A lift carriage surrounds an 80 mm square guide tube, and one of these pieces closes its top and another its bottom. All positions are from the tube's axis. Four upright 35 x 35 x 3 mm angles are welded between the two pieces, their heels 42 mm out in both directions and their legs pointing outward. A roller chain, 15 mm wide and 12 mm deep, passes 100.6 mm ahead. Two M10 rods stand beside it, 31 mm to either side, and pass the chain's pull into the carriage through nuts; they arrive from the front with their fittings already on. The pull reaches 1.1 kN. Rubber buffers 40 mm across strike 61 mm to either side, 42 mm ahead at the bottom and 43 mm behind at the top. The yearly need is 240.

I make top and bottom the same, so one laser-cut outline in 5 mm S235 serves both. The body is 154 mm wide, out to the ends of the angles' legs, so each leg can be welded along its whole end. The buffers strike over the angles, which carry the blow down the carriage.

The central window is 84 mm square and clears the tube by 2 mm all round. In front, a nose about 100 mm wide reaches out to the chain, which has a 24 x 18 mm window.

The rods' slots are 10.5 mm wide and open at the front edge. With closed holes, the rods could not come in with their fittings on. If one plate takes the whole pull, the nose sees 1,100 N x 24 mm / 417 mm³ = 63 MPa where it joins the body. The rear corners are rounded to 25 mm.

The part in build123d (millimetres):

```python
"""Carriage plate."""

import math
from build123d import *

CUT = Mode.SUBTRACT
SIDES = (1, -1)
RIGHT = (1, 0, 0)
BACK = (0, 1, 0)
UP = (0, 0, 1)
PLATE_T = 5
CHAIN_PITCH = 12.7
TEETH = 21
PITCH_R = CHAIN_PITCH / 2 / math.sin(math.pi / TEETH)
SHAFT_Y = -96
TUBE_Y = -38
ANGLE_AT = 42
ANGLE_W = 35
ROD_X = 31
ROD_Y = SHAFT_Y - PITCH_R


def across(axis, at):
    """The sketch plane square to an axis; its coordinates are the other two, in order."""
    return {"x": Plane.YZ.offset(at), "y": Plane.XZ.offset(-at), "z": Plane.XY.offset(at)}[axis]


def prism(axis, sketch, start, end, mode=Mode.ADD):
    way = Vector({"x": RIGHT, "y": BACK, "z": UP}[axis])
    extrude(across(axis, min(start, end)) * sketch, amount=abs(end - start), dir=way, mode=mode)


def pad(axis, w, h, start, end, at=((0, 0),), r=0, mode=Mode.ADD):
    with BuildSketch() as s:
        with Locations(*at):
            RectangleRounded(w, h, r) if r else Rectangle(w, h)
    prism(axis, s.sketch, start, end, mode)


def window(axis, w, h, start, end, at=((0, 0),), r=0):
    pad(axis, w, h, start, end, at, r, CUT)


def outline(points):
    """A polygon; a third number rounds that corner."""
    with BuildSketch() as s:
        Polygon(*[p[:2] for p in points], align=None)
        for x, y, r in (p for p in points if len(p) == 3):
            fillet(s.vertices().sort_by_distance((x, y, 0))[0], r)
    return s.sketch


w, chain = ANGLE_AT + ANGLE_W, ROD_Y - TUBE_Y
half = [(ROD_X + 17, chain - 17, 6), (ROD_X + 19, -w - 3, 10), (w, -ANGLE_AT - 6, 5), (w, w, 25)]
with BuildPart() as p:
    prism("z", outline(half + [(-x, y, r) for x, y, r in half[::-1]]), -PLATE_T / 2, PLATE_T / 2)
    window("z", 2 * ANGLE_AT, 2 * ANGLE_AT, -PLATE_T, PLATE_T, r=4)
    window("z", 24, 18, -PLATE_T, PLATE_T, [(0, chain)], 3)
    with BuildSketch():  # the tension rods slide in from the front
        with Locations(*[(s * ROD_X, chain - 14) for s in SIDES]):
            SlotCenterToCenter(28, 10.5, rotation=90)
    extrude(amount=PLATE_T, both=True, mode=CUT)

result = p.part
```
